- The part is the movable upper half of a V-pulley that drives a sewing head. Screwing it up or down changes the speed.
- Belt: 13 mm SPA, 11 mm wide at its working line, which lies about 2.8 mm below its top; groove angle 36 degrees.
- Datum: the plane where the fixed half's cone ends, at 74 mm diameter. Shut, both halves touch there and the belt works at 108 mm. Opened by 6 mm, it works at about 90 mm.
- Fixed half: a male thread M40 x 1.5 from 13 to 28.5 mm above the datum. Two opposite flats, 1.2 mm deep, run along it from 11 mm upward.
- The setting must hold at every half turn.
- Load: 0.75 kW at 2,750 turns a minute, outdoors under a roof, in dust.
- 400 a year.

Thread and cone must run true to each other, so I turn both from C45 bar and blacken the piece. The cone rises 8 mm from 74 to 123 mm diameter, which is 18 degrees, half the groove. At the 108 mm setting the belt's top reaches about 113.6 mm, so the rim still stands 4.7 mm above it.

The hub is 62 mm across and the whole half 28.5 mm high, threaded right through. It therefore covers all 15.5 mm of the mating thread, shut or open.

An M8 set screw locks it. The wall from 62 down to 40 mm gives the screw 11 mm of thread. It sits 19.5 mm above the lower face, so it meets the flats at 19.5 mm when shut and at 25.5 mm when open. Pressing on a flat, it cannot bruise the thread's crests or let the half creep. Torque is small: 750 / 288 = 2.6 Nm.

CAD program (OpenSCAD, mm):

```openscad
// Pulley half.

$fn = 96;

PULLEY_D = 123;
PULLEY_H = 40;
PULLEY_ROOT = 74;
PULLEY_SPLIT = 11.5;
PULLEY_THREAD = 40;
PULLEY_CONE = round((PULLEY_D - PULLEY_ROOT) / 2 * tan(18) * 10) / 10;

eps = 0.01;

// Revolves the corners [diameter, z] about an upright axis.
module turned(corners) {
    rotate_extrude($fn = 192)
        polygon([for (c = corners) [c[0] / 2, c[1]]]);
}

module pulley_half() {
    height = PULLEY_H - PULLEY_SPLIT;

    difference() {
        turned([
            [0, 0],
            [PULLEY_ROOT, 0],
            [PULLEY_D, PULLEY_CONE],
            [PULLEY_D, PULLEY_CONE + 2],
            [62, PULLEY_CONE + 3.5],
            [62, height - 1],
            [60, height],
            [0, height]
        ]);

        // set screw
        translate([0, 0, height - 9])
            rotate([90, 0, 0])
                cylinder(d = 8, h = PULLEY_D / 2);

        // thread
        translate([0, 0, -eps])
            cylinder(d = PULLEY_THREAD, h = height + 2 * eps);
    }
}

pulley_half();
```
